- Purpose: hold the front bearing on which a robot's foot rolls sideways. A servo holds the foot at the rear.
- All positions are from the crossing of the ankle axes; y forward, z up.
- Bearing: 10 mm outside, 11.2 mm flange, on the y axis, the flange against a face at y 33.5.
- The ankle block's front is at y 27.5 and rolls 35 degrees each way.
- Foot plate: top at z -26.5. M3 holes at x ±24, y 22.5, screws from below. Behind y 11 the plate has openings that must stay clear.
- A toe cover begins at y 34.5.
- Load: 67 N upward at the foot's front, with the robot on the toes of one foot.
- Quantity: 12 a year.

With the toe cover 1 mm ahead, the flange has to turn back under the ankle. It is 18 mm deep and ends at y 13.5, 2.5 mm short of the openings. The upright fills y 31.5 to 33.5 and stands 4 mm clear of the rolling block.

The load runs in the plane of the upright, where even thin sheet is stiff, so 2 mm of 5052 is enough, laser-cut and bent once. The base is 62 mm wide, to hold the two screws 48 mm apart. From there the sides run in to a 13 mm radius round the bearing, which leaves 8 mm of metal beside the seat.

The seat is reamed to 9.99 mm after bending, measured from the flange, for a light press fit. A chamfer on the front face leads the bearing in. Clinch nuts in the flange take the screws from below, where no spanner fits.

CAD program (CadQuery, mm):

```python
"""Instep bracket."""

import math
import cadquery as cq

ANKLE_Z = 35
CLINCH_HOLE = 4.2                           # self-clinching nuts and standoffs, M2.5 and M3
LEAD_IN = 0.3
SHEET = 2
LINK = 2.5
THICK = 3
LARGE_DEPTH = 41                            # Dynamixel RX-64
HORN_STAND = 4.5
PILOT = 10
SEAT = PILOT - 0.01                         # reamed: the 10 mm bearing is a light press
IDLER_FACE = HORN_STAND + LINK              # from BRIDGE_FACE to the upright's front face
CASE_FACE = LARGE_DEPTH / 2
BRIDGE_THICK = 6
BRIDGE_FACE = CASE_FACE + BRIDGE_THICK
FRONT_FACE = BRIDGE_FACE + IDLER_FACE       # front face of the upright, where the bearing's flange lies
FORK_TIP = 13
SOLE_THICK = 5
SENSOR_THICK = 0.5
FOOT_Z = SOLE_THICK + SENSOR_THICK
FOOT_TOP = FOOT_Z + THICK
BRACKET_FOOT, BRACKET_BOLT = 18, 9          # flange length and its bolts from the upright
INSTEP_BASE, INSTEP_BOLTS = 62, 48


def bracket_foot(base, bolts):
    """The flange of the foot bracket, and the height at which its upright begins."""
    floor = FOOT_TOP - ANKLE_Z
    inner, stub = FRONT_FACE - SHEET, floor + 8
    end = inner - BRACKET_FOOT
    foot = (
        cq.Workplane("YZ")
        .moveTo(FRONT_FACE, stub)
        .lineTo(FRONT_FACE, floor + 2 * SHEET)
        .tangentArcPoint((-2 * SHEET, -2 * SHEET))
        .lineTo(end, floor)
        .lineTo(end, floor + SHEET)
        .lineTo(inner - SHEET, floor + SHEET)
        .tangentArcPoint((SHEET, SHEET))
        .lineTo(inner, stub)
        .close()
        .extrude(base / 2, both=True)
        .edges("|Z and <Y")
        .fillet(4)
        .copyWorkplane(cq.Workplane("XY", origin=(0, inner - BRACKET_BOLT, floor + SHEET)))
        .pushPoints([(s * bolts / 2, 0) for s in (1, -1)])
        .hole(CLINCH_HOLE)
    )
    return foot, stub


def make_instep_bracket():
    """Joins the foot to the ankle's roll idler."""
    foot, stub = bracket_foot(INSTEP_BASE, INSTEP_BOLTS)

    # the upright's sides run tangent to its round tip
    half = INSTEP_BASE / 2
    angle = math.atan2(stub, half) + math.acos(FORK_TIP / math.hypot(half, stub))
    x, z = FORK_TIP * math.cos(angle), FORK_TIP * math.sin(angle)
    upright = (
        cq.Workplane("XZ", origin=(0, FRONT_FACE, 0))
        .moveTo(-half, stub)
        .lineTo(half, stub)
        .lineTo(x, z)
        .threePointArc((0, FORK_TIP), (-x, z))
        .close()
        .extrude(SHEET)
    )

    return (
        foot.union(upright)
        .copyWorkplane(cq.Workplane("ZX", origin=(0, FRONT_FACE, 0)))
        .pushPoints([(0, 0)])
        .cskHole(SEAT, PILOT + 2 * LEAD_IN, 90)
    )


result = make_instep_bracket()
```
